- A robot's cable conduit ends at the elbow. This part takes its end, and covers the cables as they turn into the elbow's side.
- Datum: the elbow axis; x forward, z up, depth outward from the elbow's flat seat.
- The seat surrounds an opening of about x 103 to 230, z 137 to 274.
- Threads in the seat: M5 at (212, 232), (209, 189), (152, 142) and (112, 152); M4 at (230, 203). The first two are in 16 mm bosses that stand in the opening, flush with the seat.
- The 36 mm conduit arrives rising forward at 54°, its centre 27 mm out from the seat plane. Its clip is centred at (73, 158), beside the seat, with M4 threads there and 21 mm back along the conduit. The clip's foot stands 4 mm out.
- Cables loop out to 59 mm from the seat.
- The lower arm's hub, 71 mm in radius, turns about the axis in the same layer. The arm swings there too: with the elbow folded right up, its straight flank passes 71 mm in front of the axis and leans 20° back from upright.
- Spatter and knocks; it rides on a moving arm.
- 1,000 a year.

The shape has to swell over looping cables and then narrow to a slanting conduit, and it rides on the arm, so it should be light. An aluminium sand casting with one core gives that freeform shell at 1,000 a year without a costly tool. Walls of about 4.5 mm also take knocks and spatter.

The shell stands 68 mm off the seat and is 63 mm deep inside, 4 mm more than the cables need. Its snout is cut within 2° of square to the conduit, 144 mm from the elbow axis and so well clear of the hub. The arm's flank comes nearer: with the elbow folded right up, it passes about 12 mm from the snout's rear corner, so the snout must not grow longer.

A 4 mm floor closes the side toward the elbow and carries the conduit's clip on two M4 screws. A window of about 85 × 103 mm in it lets the cables through.

The cover screws sit deep in bosses, on ears 12 mm thick for M5 and 8 mm for M4, so short screws do. Only the seat is faced, the snout cut off and the holes drilled; then it is painted.

CAD program (CadQuery, mm):

```python
"""Hood. The elbow axis is the y axis, x forward and z up; the seat lies at y = -88, and depth runs from it toward -y."""

import math
import cadquery as cq


def side(y):
    """The plane across y; its sketch reads (x, z), and it looks to the robot's right."""
    return cq.Workplane("XZ", origin=(0, y, 0))


def polar(radius, angle, about=(0, 0)):
    return about[0] + radius * math.cos(math.radians(angle)), about[1] + radius * math.sin(math.radians(angle))


def tangents(circles):
    """Where a band round circles (x, y, r) meets and leaves each one, anticlockwise."""
    normals = []
    for (x0, y0, r0), (x1, y1, r1) in zip(circles, circles[1:] + circles[:1]):
        normals.append(math.degrees(math.atan2(y1 - y0, x1 - x0) - math.acos((r0 - r1) / math.hypot(x1 - x0, y1 - y0))))
    arcs = []
    for (x, y, r), into, out in zip(circles, normals[-1:] + normals, normals):
        sweep = (out - into) % 360
        arcs.append([polar(r, into + sweep * part, (x, y)) for part in (0, 0.5, 1)])
    return arcs


def contour(y, points, grow=0):
    """A smooth closed curve across y through points that run anticlockwise, moved outward by grow."""
    moved = []
    for before, (u, v), after in zip(points[-1:] + points, points, points[1:] + points[:1]):
        du, dv = after[0] - before[0], after[1] - before[1]
        length = math.hypot(du, dv)
        moved.append((u + grow * dv / length, v - grow * du / length))
    return side(y).spline(moved, periodic=True, parameters=list(range(len(moved) + 1)), makeWire=True).val()


CLEAR = {4: 4.5, 5: 5.5}
HEAD_ROOM = {4: 8, 5: 10}

CLIP_SPAN = 42

HOOD_SEAT = -88
HOOD_POINTS, HOOD_LIP_POINTS = [(212, 232), (209, 189), (152, 142), (112, 152)], [(230, 203)]
HOOD = [
    (HOOD_SEAT + 2, [(56, 86), (108, 132), (160, 124), (220, 143), (241, 205), (227, 266), (162, 286), (94, 274), (66, 208), (20, 122)]),
    (-118, [(55, 88), (104, 135), (150, 131), (198, 150), (217, 207), (205, 261), (153, 282), (95, 271), (67, 207), (21, 121)]),
    (-142, [(51, 92), (95, 139), (128, 149), (160, 169), (176, 212), (170, 253), (138, 271), (99, 261), (73, 204), (26, 117)]),
    (-156, [(44, 99), (82, 146), (106, 168), (124, 188), (137, 216), (137, 239), (122, 249), (104, 238), (83, 196), (33, 111)]),
]
HOOD_WALL, HOOD_EAR, HOOD_LIP = 4.5, 12, 8
MOUTH, MOUTH_ANGLE = (57, 136.5), 54
HOOD_OPENING = [(186, 172, 10), (186, 252, 10), (124, 252, 14), (124, 180, 14)]
HOOD_SCREWS = [(HOOD_POINTS, 5, HOOD_EAR), (HOOD_LIP_POINTS, 4, HOOD_LIP)]
HOOD_FLOOR = HOOD_SEAT - 4
HOOD_CLIP_POINTS = [polar(27 + k * CLIP_SPAN / 2, MOUTH_ANGLE, MOUTH) for k in (-1, 0)]  # it grips the conduit's end


def beyond_mouth():
    return (
        cq.Workplane("XY")
        .box(100, 120, 120, centered=False)
        .translate((-100, -100, -60))
        .rotate((0, 0, 0), (0, 0, 1), 2)
        .rotate((0, 0, 0), (0, 1, 0), -MOUTH_ANGLE)
        .translate((MOUTH[0], HOOD_SEAT, MOUTH[1]))
    )


def hood_shell():
    return cq.Workplane(obj=cq.Solid.makeLoft([contour(y, points) for y, points in HOOD]))


def hood_room():
    inside = [(HOOD_FLOOR, -HOOD_WALL - 1), (-116, -HOOD_WALL - 0.5), (-138.5, -HOOD_WALL + 0.5), (-151, -2.5)]
    room = cq.Workplane(obj=cq.Solid.makeLoft([contour(y, points, grow) for (y, grow), (_, points) in zip(inside, HOOD)]))
    for points, size, _ in HOOD_SCREWS:
        room = room.cut(side(-80).pushPoints(points).circle((HEAD_ROOM[size] + 7) / 2).extrude(90))

    arcs = tangents(HOOD_OPENING)
    opening = side(HOOD_SEAT - 6).moveTo(*arcs[-1][2])
    for start, middle, end in arcs:
        opening = opening.lineTo(*start).threePointArc(middle, end)
    return room.union(opening.close().extrude(-28, taper=3))


hood = (
    hood_shell()
    .cut(hood_room())
    .cut(beyond_mouth())
    .cut(cq.Workplane("XY", origin=(0, HOOD_SEAT, 0)).box(300, -HOOD_SEAT, 400, centered=False))
)

# Clearance holes from the seat, and counterbores for the screws' heads
for top, (points, size, ear) in zip((-160, -122), HOOD_SCREWS):
    hood = hood.cut(side(HOOD_SEAT).pushPoints(points).circle(CLEAR[size] / 2).extrude(ear))
    hood = hood.cut(side(HOOD_SEAT - ear).pushPoints(points).circle(HEAD_ROOM[size] / 2).extrude(HOOD_SEAT - ear - top))

hood = hood.cut(side(HOOD_SEAT).pushPoints(HOOD_CLIP_POINTS).circle(CLEAR[4] / 2).extrude(HOOD_SEAT - HOOD_FLOOR))

result = hood
```
